Cables reach the moving mast of an inspection robot through a drag chain. This part joins the chain's moving end to the mast's carriage. Datum: the lower of two M4 threads in the carriage's front face, x towards the middle of the mast, y up.

- Carriage: the second thread is at (0, 26). The carriage ends at x = -6.
- Chain end: a bracket 26 mm wide, centred on x = -44, lying in the same plane as the carriage's face. Its holes for M4 are at (-44, 18) and (-44, 30), and its tab ends at y = 37.
- The side of a rail carriage stands at x = 11 and must stay clear. So must the 4 mm pin that locates it, which is centred at (9, 18) and stands 4 mm out of the carriage's face.
- Load: the hanging chain with three leads, about 5 N, moving at 100 mm/s.
- Only the front side of the carriage is in reach for its screws.
- Indoor air, 200 a year.

Carriage face and chain bracket lie in one plane, so a flat plate across both does the job and nothing has to be bent. It is laser cut from steel, tapped and zinc plated.

The load is only 5 N, so strength doesn't set the thickness; the threads do. The chain's screws go straight into the plate, and 4.76 mm gives M4 6.8 turns. A 2.28 mm sheet would give little more than three and would need nuts. The two holes over the carriage are 4.5 mm clearance holes.

The outline is 63 x 46 mm with 4 mm corners. It backs the full 26 mm width of the bracket and ends level with its tab. On the other side it stops 6 mm past the carriage's threads, which keeps it 5 mm off the rail carriage and 1 mm off the pin beside that.

The part in build123d (millimetres):

```python
"""Chain plate. Flat, as it stands: x across, y up. The datum, the lower of the carriage's threads, lies at (-76, 364)."""

from build123d import *

UP = (0, 0, 1)
CLEAR = {2.5: 2.9, 3: 3.4, 4: 4.5, 5: 5.5, 6: 6.6, 8: 9, 12: 13}
PLATE = 4.76
WALL = 5  # of the robot's plastic shells, not of this plate
TOWER_BACK = 200
PROFILE = 20
REAR_UPRIGHT = (120, TOWER_BACK - WALL - PROFILE / 2)
CHAIN_X = -REAR_UPRIGHT[0]
CHAIN_W = 26
CHAIN_TAB = (7, 19)
CHAIN_END_Z = 375
CHAIN_PLATE_X, CHAIN_PLATE_SCREWS = -76, (364, 390)


def holes(d, points, way, depth):
    add([Solid.make_cylinder(d / 2, depth, Plane(p, z_dir=way)) for p in points], mode=Mode.SUBTRACT)


def outline(points, radius=0, plane=Plane.XY):
    """A closed outline; a point's third number is the radius of that corner."""
    with BuildSketch(mode=Mode.PRIVATE) as sketch:
        Polygon(*[p[:2] for p in points], align=None)
        for p in points:
            if r := (p[2] if len(p) > 2 else radius):
                fillet(sketch.vertices().sort_by_distance((*p[:2], 0))[0], r)
    face = sketch.sketch.face()
    return plane * (face if face.normal_at().Z > 0 else -face)


def rounded(x0, x1, y0, y1, radius, plane=Plane.XY):
    return outline([(x0, y0), (x1, y0), (x1, y1), (x0, y1)], radius, plane)


with BuildPart() as plate:
    extrude(rounded(CHAIN_X - CHAIN_W / 2, CHAIN_PLATE_X + 6, CHAIN_PLATE_SCREWS[0] - 9, CHAIN_END_Z + CHAIN_TAB[1] + 7, 4), PLATE)
    holes(CLEAR[4], [(CHAIN_PLATE_X, z, 0) for z in CHAIN_PLATE_SCREWS], UP, PLATE)
    holes(4, [(CHAIN_X, CHAIN_END_Z + z, 0) for z in CHAIN_TAB], UP, PLATE)

result = plate.part
```
